This part turns the duct's pressure into the jet that drives a pool cleaner's turbine. It should pass about 50 l/min at 0.9 bar; the peak is 1.03 bar.

It sits at the end of an ASA duct. Measure back from the mouth, along the jet's axis. Two seat faces, each at 10° to the axis, stand 12.6 apart at the mouth and 18.2 apart at 16 mm, where a ledge ends the seat. The side walls are about 28 apart at the mouth and at least 27.5 at the ledge. The jet must leave in the middle, square to the mouth.

Nothing may stand out beyond the mouth, as the turbine's vanes pass there. No water may leak round the part, and it is never taken out. 20,000 a year, in chlorinated water.

Flow sets the bore. At 0.9 bar the water leaves at 13.4 m/s, and 50 l/min then needs 62 mm²; a 9 mm bore has 64, enough for 51 l/min if the jet fills it.

The outside is a wedge that fits the seat's two sloping faces, 16 mm long. Pressure on its wide end pushes it toward the narrow mouth and so tighter into place. I make it in ASA, like the duct, so that solvent cement can seal it. The sides widen to 27.4 mm at the back, where the cement has the smallest gap to fill.

A solid wedge 18 mm thick would sink in the mould. It is therefore hollow from the back, with walls 1.8 mm inside the outer faces, and a front wall of 3 mm holds the bore. A slight lead-in, to 9.9 mm at the bore's inner end, would be too little. Water from the hollow's sides would turn in over a sharp edge, and the jet would narrow to roughly 0.8 to 0.9 of the bore's area: the part would pass only some 41 to 46 l/min at 0.9 bar. The bore's inner edge is therefore rounded to a 2 mm radius; at about 0.97 of the area it passes 50. The round is kept within the hollow's 10 mm height there, so that the core still draws. One core forms the whole water way and draws out at the wide end.

CAD program (FreeCAD, mm):

```python
"""Jet nozzle. A hollow wedge, cemented in the seat that the water presses it into; z runs back from its mouth."""

import math
import FreeCAD as App
import Part
from FreeCAD import Vector

DRAFT_ANGLE = 0.6
DRAFT = math.tan(math.radians(DRAFT_ANGLE))
DUCT_HALF = 14.5
JET_D = 9
JET_L = 16
JET_NOSE = 6.3
JET_WEDGE = 10
JET_ROUND = 2  # radius of the bore's inner edge, which keeps the jet from narrowing


def frustum(first, second):
    """The solid between two rectangles about the z axis, each given as (half width, half height, z)."""
    x1, y1, z1 = first
    x2, y2, z2 = second
    # makeWedge tapers along y, so it is turned up to z
    wedge = Part.makeWedge(-x1, z1, -y1, -y2, -x2, x1, z2, y1, y2, x2)
    return wedge.rotated(Vector(0, 0, 0), Vector(1, 0, 0), 90)


def jet_half(back):
    return JET_NOSE + back * math.tan(math.radians(JET_WEDGE))


half = DUCT_HALF - 0.95
rim = lambda z, inset: (jet_half(z) - inset, half + DRAFT * z - inset, z)

nozzle = frustum(rim(0, 0), rim(JET_L, 0))
nozzle = nozzle.cut(frustum(rim(3, 1.8), rim(JET_L, 1.8)))

# the bore with its round, which runs out at the front wall's inner face and is kept within the hollow's height
corner = Vector(JET_D / 2 + 0.05, 0, 3.02)
lean = math.atan2(0.05, 3.02)
setback = JET_ROUND / math.tan((math.pi / 2 + lean) / 2)
round_start = corner - Vector(math.sin(lean), 0, math.cos(lean)) * setback
round_end = corner + Vector(setback, 0, 0)
centre = round_end - Vector(0, 0, JET_ROUND)
round_mid = centre + (corner - centre).normalize() * JET_ROUND

sides = Part.makePolygon([
    round_end,
    Vector(JET_D, 0, 3.02),
    Vector(JET_D, 0, 4),
    Vector(0, 0, 4),
    Vector(0, 0, 0),
    Vector(JET_D / 2, 0, 0),
    round_start,
])
arc = Part.Arc(round_start, round_mid, round_end).toShape()
section = Part.Face(Part.Wire(sides.Edges + [arc]))
bore = section.revolve(Vector(0, 0, 0), Vector(0, 0, 1), 360)
nozzle = nozzle.cut(bore.common(frustum(rim(0, 1.7), rim(3, 1.8))))

result = nozzle.removeSplitter()
Part.show(result)
```
